Design the swinging arm (100,000 a year) that carries a robot vacuum's right drive wheel and houses its gears. Places are (rearward, up) from the pivot; depths are from the motor's mounting face. The pivot pin is 3 mm thick, between lugs 21.8 mm inboard and 14.6 mm outboard. The wheel's 3.94 mm axle lies at (50, 9) and turns in two bronze bushes, 8 mm across and 3 mm long; the tyre's middle is 10.1 mm inboard. A 24.4 mm can motor sits inboard at (3, 18.5), with a 6.4 mm boss and two M2 screws at 8.5 mm radius. Two gears turn on 2 mm pins at (18, 17.7) and (33, 17.2); they fill 11.5 mm outboard, under a cover from 9.5 mm, which three 2.2 mm thread-forming screws hold at (63, 24), (40, 32.3) and (−8.5, 7.5). A spring hooks on at (−4, 39.5), 5.7 mm outboard, and pulls 10.5 N rearward. The tyre bears 14 N, peak wheel torque is 0.6 N m, and the arm swings down 30° among dust and hair. The wheel housing stops it at both ends: at the top it meets the cover at the rear screw, at the bottom the rear edge of the spring's ear.

Gear centres must hold while the arm carries the wheel, so case and arm are one acetal moulding with a 1.5 mm floor and 1.6 mm walls. Acetal also runs well on the steel pivot pin.

The pivot barrel is 35.3 mm long, almost the full gap between the lugs, and the tyre's middle falls within its length. The wheel's load therefore does not overhang the pivot. A long moulded hole tapers, so it is cored small and drilled to 3.1 mm.

The axle's boss reaches 9 mm inboard, toward the wheel. The tyre's load acts 2.6 mm beyond the middle of the inner bush, over a span of 13.2 mm, so that bush bears 14 × (1 + 2.6/13.2) = 17 N from the tyre.

The spring's post is 3.4 mm thick. Its load acts 3.5 mm above the ear: 37 N mm over 3.9 mm³, or 10 MPa, low enough for a lasting pull. A short web ties the rear cover screw's boss to the case's wall.

CAD program (FreeCAD, mm):

```python
"""Right arm, mirrored from the left one.

The left arm is drawn with x rearward, y up and z outboard from the motor's mounting face; its pivot lies at (-38, 23.5), not at the origin.
In the mirrored result x runs forward, and the pivot lies at (38, 23.5).
"""

import math
import FreeCAD as App
import Part
from FreeCAD import Vector

THIN = 1.5
DRAFT = 0.6
SMALL_PILOT = 1.75


def step(at, length, angle):
    return at[0] + length * math.cos(math.radians(angle)), at[1] + length * math.sin(math.radians(angle))


def bearing(a, b):
    return math.degrees(math.atan2(b[1] - a[1], b[0] - a[0]))


def meet(a, reach_a, b, reach_b):
    """The place at these distances from a and b, left of the line from a to b."""
    d = math.dist(a, b)
    return step(a, reach_a, bearing(a, b) + math.degrees(math.acos((reach_a**2 + d * d - reach_b**2) / (2 * reach_a * d))))


FINE = 0.5
COARSE = 0.7
PINION_T = 12
GEAR_T = 48
WHEEL_T = 42
FINE_CENTRES = FINE * (PINION_T + GEAR_T) / 2
LAYER_1 = 1.9
LAYER_2 = 4.7
CASE_H = 13
PIN_D = 2
PIN_Z = 0.5
PIN_BOSS = 4
RECESS = 1.2
END_PLAY = 0.15
REACH = RECESS - END_PLAY
CAN_BOSS = 6.4
CAN_SCREWS = 8.5
TYRE_D = 65
AXLE = (12, TYRE_D / 2)
PIVOT = (-38, 23.5)
WHEEL_MOTOR = (-35, 42)
ARM_X = 110.1
WHEEL_GEAR_1 = step(WHEEL_MOTOR, FINE_CENTRES, -3)
WHEEL_GEAR_2 = meet(WHEEL_GEAR_1, FINE_CENTRES, AXLE, COARSE * (PINION_T + WHEEL_T) / 2)
ARM_SHAPE = [(*WHEEL_MOTOR, 14), (*WHEEL_GEAR_1, 14.6), (*WHEEL_GEAR_2, 14.6), (*AXLE, 17.4)]
ARM_SCREWS, ARM_RIM, EAR_D = [(25, 47.5), (2, 55.8), (-46.5, 31)], 9.5, 5.6
ARM_EAR, ARM_EAR_R, ARM_EAR_ROOT_R, HOOK_D = (-42, 63), 3.2, 6, 3.4
SPRING_X = 115.8
PIVOT_D = 3
PIVOT_BORE = 3.1
BARREL_END = -21.2
BARREL_TOP = 14.1
BUSH_D = 8
BUSH_L = 3
BUSH_Z = (-9, 4.2)


def disc(d, at, start, end, draft=DRAFT):
    """A round boss or hole from start to end, its side leaning in by the draft."""
    height = abs(end - start)
    base = Vector(*at, start)
    way = Vector(0, 0, math.copysign(1, end - start))
    if not draft:
        return Part.makeCylinder(d / 2, height, base, way)
    return Part.makeCone(d / 2, d / 2 - height * math.tan(math.radians(draft)), height, base, way)


def hull(circles, inset=0, z=0):
    """The outline of a band laid round circles (x, y, radius)."""
    circles = [(x, y, r - inset) for x, y, r in circles]
    outer = [max(circles, key=lambda c: c[0] * math.cos(math.radians(k / 2)) + c[1] * math.sin(math.radians(k / 2)) + c[2]) for k in range(720)]
    outer = [c for c, before in zip(outer, outer[-1:] + outer) if c != before]
    following = outer[1:] + outer[:1]
    normals = [bearing(a, b) - math.degrees(math.acos((a[2] - b[2]) / math.dist(a[:2], b[:2]))) for a, b in zip(outer, following)]
    edges = []
    for a, b, start, end in zip(outer, following, normals[-1:] + normals, normals):
        points = [Vector(*step(a, a[2], t), z) for t in (start, start + (end - start) % 360 / 2, end)]
        edges.append(Part.Arc(*points).toShape())
        edges.append(Part.LineSegment(points[-1], Vector(*step(b, b[2], end), z)).toShape())
    return Part.Wire(edges)


def prism(circles, start, end, draft=DRAFT, inset=0):
    """A hull drawn from start to end, its sides leaning in by the draft."""
    outline = hull(circles, inset, start)
    if not draft:
        return Part.Face(outline).extrude(Vector(0, 0, end - start))
    lean = abs(end - start) * math.tan(math.radians(draft))
    return Part.makeLoft([outline, hull(circles, inset + lean, end)], True, True)


def cored(d, places, mouth, floor):
    """Holes that taper from their mouths, as the mould's pins do."""
    return [disc(d + 0.05, at, mouth, floor, 0.55) for at in places]


def lead_in(d, at, mouth, way, size=0.4):
    """A chamfer at the mouth of a hole that runs that way, 1 or -1, along the axis."""
    return disc(d + 2 * size, at, mouth, mouth + way * (size + 0.15), 45)


def motor_screws(motor, gear):
    return [step(motor, CAN_SCREWS, bearing(motor, gear) + a) for a in (90, -90)]


def gear_case_walls(shape, start, end, ears):
    """The wall of a gear case, with a boss at each screw."""
    solids = [prism(shape, start, end, 0.9)]
    for ear in ears:
        boss = disc(EAR_D, ear, start, end)
        # the boss's seam is turned into the wall, so that its outer face stays whole
        nearest = min(shape, key=lambda c: math.dist(c[:2], ear))
        boss.rotate(Vector(*ear, 0), Vector(0, 0, 1), bearing(ear, nearest))
        solids.append(boss)
    return solids


def pin_seats(places, mouths):
    """The gears' pins are pressed against a shoulder in the case's floor, with a vent behind it."""
    holes = []
    for place, mouth in zip(places, mouths):
        holes.append(disc(PIN_D - 0.03, place, PIN_Z, CASE_H, 0))
        holes.append(disc(1.2, place, 0, CASE_H, 0))
        holes.append(lead_in(PIN_D, place, mouth, -1, 0.3))
    return holes


def motor_seat(motor, gear):
    return [disc(CAN_BOSS + 0.1, motor, -1, THIN + 1, 0)] + [disc(2.2, at, -1, THIN + 1, 0) for at in motor_screws(motor, gear)]


def fuse_all(shape, solids):
    for solid in solids:
        shape = shape.fuse(solid)
    return shape.removeSplitter()


def cut_all(shape, solids):
    for solid in solids:
        shape = shape.cut(solid)
    return shape.removeSplitter()


def make_left_arm(drilled=True):
    outer, inner = BUSH_Z[0], BUSH_Z[1] + BUSH_L

    walls = gear_case_walls(ARM_SHAPE, 0, ARM_RIM, ARM_SCREWS[1:])
    walls += [
        prism([(*ARM_SCREWS[0], EAR_D / 2), (*AXLE, EAR_D / 2)], 0, ARM_RIM),  # this boss bears the robot's weight at the upper stop, so it is webbed to the wall
        prism([(*PIVOT, 3.6), (PIVOT[0] - 1.5, PIVOT[1] + 7, 3), (PIVOT[0] + 17, PIVOT[1] + 1, 2)], 0, ARM_RIM),
        disc(7, PIVOT, 0, BARREL_END, 0.5),
        disc(6.6, PIVOT, ARM_RIM, BARREL_TOP),
        prism([(*ARM_EAR, ARM_EAR_R), (ARM_EAR[0] + 2, 53, ARM_EAR_ROOT_R)], 0, 2.2, 0),
        prism([(ARM_EAR[0] - 0.5, ARM_EAR[1] - 5.2, 1.2), (ARM_EAR[0] + 1, 53.5, 2.2)], 2.2, ARM_RIM - 2),
        disc(HOOK_D, ARM_EAR, 2.2, SPRING_X - ARM_X + 3),
    ]
    arm = fuse_all(walls[0], walls[1:])

    arm = cut_all(arm, [
        prism(ARM_SHAPE, ARM_RIM, THIN, 0.9, inset=1.6),
        prism([(PIVOT[0] + 5.8, PIVOT[1] + 1.1, 2.1), (PIVOT[0] + 10.5, PIVOT[1] + 0.8, 1.1)], ARM_RIM, THIN, 0.9),
    ])

    arm = fuse_all(arm, [
        disc(11.6, AXLE, THIN, inner),
        disc(11.6, AXLE, 0, outer),
        disc(PIN_BOSS, WHEEL_GEAR_1, THIN, LAYER_1 + REACH, 1),
        disc(PIN_BOSS, WHEEL_GEAR_2, THIN, LAYER_2 + REACH, 1),
    ])

    holes = []
    for mouth, barrel in ((outer, BARREL_END), (inner, BARREL_TOP)):
        holes.append(disc(BUSH_D - 0.02, AXLE, mouth, mouth - math.copysign(BUSH_L, mouth), 0.52))
        holes.append(lead_in(BUSH_D, AXLE, mouth, -math.copysign(1, mouth)))
        holes += cored(6.8, [AXLE], mouth, 0)
        holes += cored(PIVOT_D - 0.1, [PIVOT], barrel, 0)
    if drilled:
        holes.append(disc(PIVOT_BORE, PIVOT, BARREL_END, BARREL_TOP, 0))
    holes.append(lead_in(PIVOT_BORE, PIVOT, BARREL_TOP, -1, 0.5))
    holes += pin_seats([WHEEL_GEAR_1, WHEEL_GEAR_2], (LAYER_1 + REACH, LAYER_2 + REACH))
    holes += cored(SMALL_PILOT, ARM_SCREWS, ARM_RIM, THIN)
    holes += motor_seat(WHEEL_MOTOR, WHEEL_GEAR_1)
    return cut_all(arm, holes)


drilled = True
piece = make_left_arm(drilled)

result = piece.mirror(Vector(0, 0, 0), Vector(1, 0, 0))
Part.show(result)
```
